At the output end of a servo motor, the front bearing's inner ring must be locked on the shaft, and a coupling hub needs a face to stop against. One piece does both.

- Shaft seat: 25.01 mm across, tolerance -0.008 to +0.005 mm, ending at the mounting face in a 0.5 mm chamfer.
- Bearing inner ring: 25 mm bore, 36.6 mm outside, its face 5 mm behind the mounting face.
- Coupling hub: slides on the 24 mm shaft end and stops in the plane of the mounting face. Its end touches up to 27.7 mm diameter.
- The motor's shield surrounds the piece with a 32.5 mm hole. They must not touch, but the gap is the first barrier against dust and splashes.
- Axial load on the shaft: 210 N either way.
- 3,000 rpm; 3,000 pieces a year.

Inward thrust on the shaft tries to push this ring off its seat, so the grip must exceed 210 N. A press fit does it with no thread or groove to weaken the shaft.

The bore is 24.98 mm, 0.03 mm tight, with tolerance js7, ±0.0105 mm. At the loosest end of both tolerances 0.0115 mm is left. That still gives about 19 MPa of pressure and, with friction 0.12 on the 4.2 mm of length that the chamfers leave, nearly 750 N.

C45 bar is stiff enough for the fit and turns cleanly. Both ends are faced parallel, because one seats on the bearing and the other squares up the coupling.

The outside is 32 mm. That leaves 0.25 mm to the shield all round, narrow enough to turn splashes away. The length is 5 mm, from the bearing's face to the mounting face. Edges of 0.3 mm ease the pressing and still leave the hub a ring of contact.

The model, in FreeCAD:

```python
"""Shoulder ring. z = 0 is its end on the bearing; the mounting face is at z = 5."""

import FreeCAD as App
import Part
from FreeCAD import Vector

FRONT_BEARING = (25, 62, 17, 36.6)
BEARING_DEPTH = 5
SHOULDER_D = 32
SHOULDER_PRESS = 0.03
SHOULDER_EDGE = 0.3
K6 = 0.01


def half_section(points):
    """The section of a round piece through (radius, z) corners."""
    corners = [Vector(r, 0, z) for r, z in points]
    return Part.Face(Part.makePolygon(corners + corners[:1]))


def tube_section(bore, outside, z0, z1, edge):
    r0, r1 = bore / 2, outside / 2
    return half_section([(r0 + edge, z0), (r1 - edge, z0), (r1, z0 + edge), (r1, z1 - edge), (r1 - edge, z1), (r0 + edge, z1), (r0, z1 - edge), (r0, z0 + edge)])


SHOULDER_BORE = FRONT_BEARING[0] + K6 - SHOULDER_PRESS

section = tube_section(SHOULDER_BORE, SHOULDER_D, 0, BEARING_DEPTH, SHOULDER_EDGE)
ring = section.revolve(Vector(0, 0, 0), Vector(0, 0, 1), 360)

result = ring
Part.show(result)
```
